- Joins an instrument flange to the wall of an ultra-high-vacuum vessel, for an analyser that watches vapour inside.
- Datum: the flange's seal face. Its centre is 354 mm from the vessel's upright axis. The port's axis points at that upright axis and falls outward at 11°.
- Flange: CF63, bore 66 mm. A socket at its back is 70.5 mm across and ends 8 mm behind the seal face.
- Vessel wall: a 316L cylinder, 606 mm outside and 596 inside. Its hole is bored to suit the part.
- A water-cooled shield, 50 mm across, passes through and must draw out freely.
- Air pressure outside, 10⁻¹⁰ mbar inside; bake at 200 °C. No narrow gap may be left open to the vacuum.
- Yearly number: 16.

A short neck is wanted that clears a 50 mm shield, fits the flange's socket and meets a curved wall at a slant.

Stock 316L tube of 70 × 2 mm does it. It enters the 70.5 mm socket even if the stock runs slightly large. Its 66 mm bore continues the flange's without a step and leaves 8 mm all round the shield. Air pressure stresses the wall by only 0.101 × 35 / 2 = 1.8 MPa.

The outer end is sawn square and stops at the socket's floor, 8 mm behind the seal face. The inner end is milled to the vessel's inside radius of 298 mm, at the port's 11°. The tube is therefore about 56 mm long on its upper side and 42 on its lower.

Ending flush with the inside of the wall puts the weld on the vacuum side, where it closes the gap round the tube. A weld on the outside alone would leave that gap open to the vacuum. The tube is electropolished with the vessel.

CAD program (CadQuery, mm):

```python
"""Analyser tube."""

import math
import cadquery as cq

CF63_TUBE, CF63_WALL = 70, 2
TUBE_SEAT = 8  # a port tube ends this far behind the seal face
SHELL_R, WALL = 303, 5
LID_Z = 1500
QMS_R, QMS_Z, QMS_TILT = 354, 1320, 11
DEPTH = 90  # from the seal face to well inside the wall

# The port frame has its origin on the seal face and +z pointing out of the vessel.
tilt = math.radians(QMS_TILT)
vessel_axis = cq.Plane(
    origin=(0, -QMS_R * math.sin(tilt), -QMS_R * math.cos(tilt)),
    xDir=(1, 0, 0),
    normal=(0, math.cos(tilt), -math.sin(tilt)),
)

# The inside of the barrel, which trims the tube to the wall
barrel = cq.Workplane(vessel_axis).circle(SHELL_R - WALL).extrude(LID_Z - QMS_Z, both=True)

tube = (
    cq.Workplane("XY", origin=(0, 0, -DEPTH))
    .circle(CF63_TUBE / 2)
    .circle(CF63_TUBE / 2 - CF63_WALL)
    .extrude(DEPTH - TUBE_SEAT)
    .cut(barrel)
)

result = tube
```
